Behind the nose of a robotic mower, in a space that rain and hose water reach, a small lamp board has to shine forward for years.
- The board is 66 x 16 x 1.6 mm, with 3 mm corner radii. Its lamps face forward, and a 2.5 mm lead leaves its back.
- The part holds the board and keeps water off both of its sides.
- It is mounted on two bosses, 6 mm across, with pilots for 2.9 mm screws. They stand 24 mm to either side of the board's middle and 16 mm below it, and their ends lie in one upright plane.
- It may reach 15 mm forward of that plane. Charging contacts leave 90 mm of width.
- The front must pass the lamps' light.
- 20,000 a year.

Potting the board is the surest way to keep water from both sides, so the part is an open tray that serves as the potting mould and the lamps' window. Clear PC passes the light and takes knocks.

The tray is 71 x 21 x 10 mm with 2 mm walls. The board drops in from behind, lamps first, and lands on a ledge 5 mm below the rim. That leaves 3.4 mm for resin over its back and round the lead. In front of the ledge a room 3 mm deep keeps the lamps clear of the floor, which is 2 mm thick.

The opening gives the board about 0.4 mm of play on each side. The ledge supports it by 0.8 mm all round. Alone it does not hold back the resin, which would creep under a dry board and run in front of the lamps. So the board is bedded in a thin, unbroken bead of adhesive that suits PC, and this sets before the resin is poured.

Two ears, 2 mm thick, reach down from the rim to the bosses, with 3.2 mm holes. Rim and ears lie in one plane, where the mould parts.

The part in build123d (millimetres):

```python
"""Light tray. Lies in x and y; z points forward. The light board is potted in it, with its lamps toward the clear floor."""

import math
from build123d import *

DRAFT = 1
SMALL_CLEAR = 3.2
SMALL_BOSS = 6
TRAY = (71, 21, 10)
TRAY_WALL = 2
TRAY_LEDGE_Z = 5
TRAY_SCREW = (24, -16)
BOARD_R = 3


def rise(angle):
    return math.tan(math.radians(angle))


def paired(*points):
    """Each point and its mirror image across the mower's middle."""
    return [(side * x, *rest) for x, *rest in points for side in (1, -1)]


def lathe(*outline):
    """An outline of (r, z), revolved about z."""
    return Solid.revolve(Face(Wire.make_polygon([(r, 0, z) for r, z in outline])), 360, Axis.Z)


def pin(d, root, tip, draft=DRAFT):
    """A drafted round, d across at its tip and wider at its root."""
    return lathe((0, root), (d / 2 + abs(tip - root) * rise(draft), root), (d / 2, tip), (0, tip))


def bosses(places, d, root, tip, draft=DRAFT, mode=Mode.ADD):
    with Locations(*places):
        add(pin(d, root, tip, draft), mode=mode)


def holes(places, d, mouth, floor, draft=0):
    """Holes, d across at the mouth."""
    bosses(places, d - 2 * abs(floor - mouth) * rise(draft), mouth, floor, draft, Mode.SUBTRACT)


def drafted(sketch, root, tip, draft=DRAFT, plane=Plane.XY):
    """The sketch, laid at the height root of the plane and drawn to the height tip, narrowing as it goes."""
    face = plane.offset(root) * sketch.faces()[0]
    way = plane.z_dir * (tip - root)
    face = face if face.normal_at().dot(way) > 0 else -face
    return Solid.extrude_taper(face, way, draft) if draft else Solid.extrude(face, way)


def oblong(w, l, r=0, at=(0, 0)):
    with BuildSketch(mode=Mode.PRIVATE) as sketch:
        with Locations(at):
            if not r:
                Rectangle(w, l)
            elif 2 * r >= min(w, l):
                SlotOverall(max(w, l), min(w, l), rotation=90 * (l > w))
            else:
                RectangleRounded(w, l, r)
    return sketch.sketch


def tray_room(depth):
    """The room of the light board, from the tray's rim."""
    w, l, _ = TRAY
    return drafted(oblong(w - 2 * TRAY_WALL, l - 2 * TRAY_WALL, BOARD_R + 0.3), 0, depth)


(w, l, h), (x, y), t = TRAY, TRAY_SCREW, TRAY_WALL
with BuildPart() as tray:
    add(drafted(oblong(w, l, BOARD_R + 0.3 + t), 0, h))
    add([drafted(oblong(SMALL_BOSS + 2, -y, SMALL_BOSS, (u, y / 2 - SMALL_BOSS / 2 - 1)), 0, t) for u in (x, -x)])
    add([tray_room(TRAY_LEDGE_Z), drafted(oblong(w - 2 * t - 2.6, l - 2 * t - 2.6, BOARD_R - 1), TRAY_LEDGE_Z, h - t)], mode=Mode.SUBTRACT)
    holes(paired(TRAY_SCREW), SMALL_CLEAR, 0, t)

result = tray.part
```
